A hardness tester's lever turns on four strips of 0.05 mm foil, whose fixed ends this block holds. Dimensions are from the lever's axis.

Two upright strips, 28 mm to either side, are clamped from 6 to 13 mm above it; two level ones, 9 mm to either side, from 6 to 13 mm in front. The middle of each foil passes through the axis. Each clamp is 14 wide, with two M2.5 screws 8 apart. The lever's yoke holds the other ends; its cheeks stand 89.5 apart, with 3.5 mm holes on the axis for 3 x 10 mm guard pins, which catch it in a shock.

The bridge, 22 mm down, has M3 threads 17 behind, 41 apart, and 3 mm dowels 8 behind, 60 apart. The lever weighs 3.4 N and lifts with 4.4 N in a test. Make 400 a year.

Foil seats and guard pins all refer to one axis, so they are cut in one piece of 6061, milled from above, below and behind, with the pins' holes drilled from the sides.

A wall 7 mm thick rises from a 5 mm base. Between the sides it is cut down to a sill for the level strips, over a gap 40 mm wide. At each side it goes on up to a head, which holds an upright strip by its top end, so at rest the lever hangs from these strips in tension. In a test it lifts with up to 4.4 N, which presses each of them with 2.2 N. A strip of spring steel 0.05 mm thick, 14 wide and 12 long between its clamps, with both ends held, buckles only at about 7.7 N, so they carry this too. Sill and heads stop 0.025 mm short of the axis, half the foil's thickness, which puts the foil's middle on it.

Outside the heads, cheeks 5 mm thick hold half of each 10 mm pin. The block is 89 mm wide, which leaves the yoke 0.25 mm at each side, the same play as round the pins.

In the base, one dowel fits a round hole and the other a slot, so their spacing may stray.

The model, in OpenSCAD:

```openscad
// Pivot block.

$fn = 96;

eps = 0.01;

PITCH = 0.45;  // of M2.5
CLEAR = 3.4;  // for M3
GRIP = 0.02;  // how much smaller a seat is than the bought ring or pin that it holds
DOWEL_D = 3;
DOWEL_SLOT = [5, 3.02];  // for the second dowel of a wide pair, so that their distance may stray

FOIL = 0.05;
CLAMP_SIZE = [7, 14];
CLAMP_SCREWS = [-4, 4];
CLAMP_THREAD_L = 6.7;
BRIDGE_Z = 460;
BRIDGE_T = 26;
CONTACT_Z = 508;
PIVOT_Z = CONTACT_Z;

// two pairs of strips cross on the pivot's axis; the lever hangs from the upright pair
STRIP_FREE = 12;
UPRIGHT_STRIP_YS = [-28, 28];
LEVEL_STRIP_YS = [-9, 9];
STRIP_CLAMP = (STRIP_FREE + CLAMP_SIZE[0]) / 2;
STRIP_END = STRIP_FREE / 2 + CLAMP_SIZE[0];

PIVOT_BLOCK_W = 89;
PIVOT_ARCH = 40;
CHEEK_T = 5;
CHEEK_R = 4;
CHEEK_FILLET = 3;
ARCH_FILLET = 4.2;
PIVOT_BLOCK_X = [-STRIP_END, 20.5];
PIVOT_BASE_Z = BRIDGE_Z + BRIDGE_T - PIVOT_Z;
PIVOT_BASE_T = 5;
PIVOT_SCREWS = [[17, -20.5], [17, 20.5]];
PIVOT_DOWELS = [[8, -30], [8, 30]];

front = PIVOT_BLOCK_X[0];
back = PIVOT_BLOCK_X[1];
foot = PIVOT_BASE_Z;
base = PIVOT_BASE_Z + PIVOT_BASE_T;
face = -FOIL / 2;
free = STRIP_FREE / 2;
arch = PIVOT_ARCH / 2;
end = PIVOT_BLOCK_W / 2;
cheek = end - CHEEK_T;

// Extrudes an end outline of (y, z) from x0 to x1.
module lengthwise(x0, x1) {
    translate([x0, 0, 0])
        rotate([90, 0, 90])
            linear_extrude(x1 - x0)
                children();
}

// Blind thread down from the origin, drilled a pitch and a half deeper.
module tapped(d, depth, pitch) {
    translate([0, 0, -depth])
        cylinder(d = d, h = depth + eps);
    translate([0, 0, -depth - 1.5 * pitch])
        cylinder(d = d - pitch, h = depth + 1.5 * pitch);
}

module cheek_outline() {
    difference() {
        translate([cheek, -CHEEK_R])
            square([CHEEK_T, STRIP_END + CHEEK_R]);
        // rounded lower outer corner
        translate([end - CHEEK_FILLET, CHEEK_FILLET - CHEEK_R])
            difference() {
                translate([0, -CHEEK_FILLET - eps])
                    square(CHEEK_FILLET + eps);
                circle(CHEEK_FILLET);
            }
    }
}

module arm_outline() {
    cheek_outline();
    translate([arch, free])
        square([end - arch, STRIP_END - free]);
    // inner fillet between cheek and arm
    translate([cheek - ARCH_FILLET, free - ARCH_FILLET])
        difference() {
            square(ARCH_FILLET + eps);
            circle(ARCH_FILLET);
        }
}

module body() {
    difference() {
        rotate([90, 0, 0])
            linear_extrude(PIVOT_BLOCK_W, center = true)
                polygon([
                    [front, foot], [back, foot], [back, base],
                    [-free, base], [-free, STRIP_END], [front, STRIP_END]
                ]);
        translate([front - eps, -arch, face])
            cube([back - front + 2 * eps, PIVOT_ARCH, STRIP_END - face + eps]);
    }
    for (side = [0, 1])
        mirror([0, side, 0]) {
            lengthwise(-free - 1, face) arm_outline();
            lengthwise(-free - 1, CHEEK_R) cheek_outline();
        }
}

module clamp_threads() {
    for (dy = CLAMP_SCREWS) {
        for (y = UPRIGHT_STRIP_YS)
            translate([face, y + dy, STRIP_CLAMP])
                rotate([0, 90, 0])
                    tapped(2.5, CLAMP_THREAD_L, PITCH);
        for (y = LEVEL_STRIP_YS)
            translate([-STRIP_CLAMP, y + dy, face])
                tapped(2.5, CLAMP_THREAD_L, PITCH);
    }
}

module guard_pin_holes() {
    for (side = [0, 1])
        mirror([0, side, 0])
            translate([0, cheek - eps, 0])
                rotate([-90, 0, 0])
                    cylinder(d = DOWEL_D - GRIP, h = CHEEK_T + 2 * eps);
}

module base_holes() {
    translate([0, 0, foot - eps])
        linear_extrude(PIVOT_BASE_T + 2 * eps) {
            for (p = PIVOT_SCREWS)
                translate(p) circle(d = CLEAR);
            translate(PIVOT_DOWELS[0]) circle(d = DOWEL_D);
            // The seat of the pair's second dowel, which points at the first.
            translate(PIVOT_DOWELS[1])
                hull()
                    for (s = [-1, 1])
                        translate([0, s * (DOWEL_SLOT[0] - DOWEL_SLOT[1]) / 2])
                            circle(d = DOWEL_SLOT[1]);
        }
}

difference() {
    body();
    clamp_threads();
    guard_pin_holes();
    base_holes();
}
```
